The whole unit stands on this piece. A case is fixed on its rear part, and two beakers stand on its front part.

- Case: 240 mm wide and 93 mm deep. It is open below but for an 18 mm flange along each side; these hold M3 nuts 109 mm either side of the centre line, 20 and 72 mm behind the case's front face.
- A loose clear liner, 240 x 96 x 4 mm, lies flat in front of that face.
- Four stick-on feet, 12 mm across: two 78 mm in front of the face, 102 mm off centre; two 85 mm behind it, 113 mm off centre.
- Load: 45 N with all vessels full. When the unit is tipped forward, the front feet carry all of it.
- Dilute nitric acid may drip on it.
- 40 a year.

The worst load is the full 45 N on the front feet, 78 mm ahead of the case, which makes 3.5 N m. The case holds the sheet only along its two sides, so I count on 50 mm of width at each. In 2 mm sheet that is 3,510 / 67 = 53 MPa, and the front bends by about 1.5 mm. Flat sheet is enough, with no ribs or flanges.

I make case floor and tray in one piece, 240 x 189 mm, so there is no joint between them for acid to enter. Four 3.4 mm holes meet the case's nuts, with the screws coming from below. The feet are glued and need no holes.

The blank is laser-cut from aluminium 5052-H32, which needs no tooling for 40 a year. It is deburred and then powder-coated against the acid.

The model, in OpenSCAD:

```openscad
// Base.

$fn = 96;

CASE_W = 240;
CASE_D = 93;
BASE_T = 2;
TRAY_D = 96;
CORNER_R = 1;
FIX_X = 109;
FIX_YS = [20, 72];
SIDES = [-1, 1];
SCREW_CLEAR = 3.4;
EPS = 0.01;

BASE_SCREWS = [for (y = FIX_YS) for (side = SIDES) [side * FIX_X, y]];

module rounded_rectangle(size, r) {
    offset(r = r)
        square([size[0] - 2 * r, size[1] - 2 * r], center = true);
}

module base() {
    difference() {
        translate([0, (CASE_D - TRAY_D) / 2, 0])
            linear_extrude(height = BASE_T)
                rounded_rectangle([CASE_W, CASE_D + TRAY_D], CORNER_R);
        for (at = BASE_SCREWS)
            translate([at[0], at[1], -EPS])
                cylinder(d = SCREW_CLEAR, h = BASE_T + 2 * EPS);
    }
}

base();
```
